One small bracket is to serve in four places of a pick and place unit: two hold a circuit board, two hold the ends of a 10 x 15 mm energy chain. That makes 600 a year.

Each stands on a flat aluminium face with two M3 threads 8 mm apart in line. Board and chain are fixed by two M3 screws, 7 mm apart across that line, 23 mm above the face. On three brackets the fixed part bears on a plane 7 mm from the nearer thread. On the fourth it bears on the opposite side, 13 mm from that thread.

Worst load: a failed drive jerks the chain's end with about 100 N, parallel to the face and along the row of the two upper screws.

The two bearing planes lie 6 mm apart, which makes the upright 6 mm thick. That also gives each M3 hole twelve turns of thread, open from either side, so one bracket suits all four places. Bent 2 mm sheet would give only four turns.

An extruded profile would save milling, but 600 pieces, each 14 mm wide, use 8.4 m a year, and that does not pay for a die. So the bracket is milled from 6061, mostly from one side.

The upright is 30.5 mm tall and 14 mm wide. The jerk bends it above the foot with 100 N x 19 mm / 196 mm³ = 10 MPa. The foot is 25 mm long and 4 mm thick, with two countersunk holes. The nearer one is 7 mm from the upright, so the screw's head and the driver pass.

CAD program (OpenSCAD, mm):

```openscad
// Angle.

$fn = 96;
eps = 0.01;

THREAD = 3;
CLEAR = 3.4;
SUNK_HEAD = 2.24;  // ISO 10642, times the thread
WIDTH = 140;
HALF = WIDTH / 2;
WALL_T = 16;
INNER = HALF - WALL_T;
CHAIN_AT = [271, -31, 215];
CHAIN_W = 15;
ANGLE_L = 25;
ANGLE_W = 14;
ANGLE_T = 6;
ANGLE_FOOT_T = 4;
ANGLE_SCREWS = [13, 21];
ANGLE_REACH = INNER + CHAIN_AT[1];
ANGLE_THREADS = [-3.5, 3.5];

// A through hole with its countersink in the top face, at z = depth.
module countersunk(d, mouth, depth) {
    sink = (mouth - d) / 2;
    translate([0, 0, -eps])
        cylinder(d = d, h = depth + 2 * eps);
    translate([0, 0, depth - sink])
        cylinder(r1 = d / 2, r2 = mouth / 2 + eps, h = sink + eps);
}

difference() {
    union() {
        translate([0, -ANGLE_W / 2, 0])
            cube([ANGLE_L, ANGLE_W, ANGLE_FOOT_T]);
        translate([0, -ANGLE_W / 2, 0])
            cube([ANGLE_T, ANGLE_W, ANGLE_REACH + CHAIN_W / 2]);
    }
    for (x = ANGLE_SCREWS)
        translate([x, 0, 0])
            countersunk(CLEAR, SUNK_HEAD * THREAD, ANGLE_FOOT_T);
    for (y = ANGLE_THREADS)
        translate([-eps, y, ANGLE_REACH])
            rotate([0, 90, 0])
                cylinder(d = THREAD, h = ANGLE_T + 2 * eps);
}
```
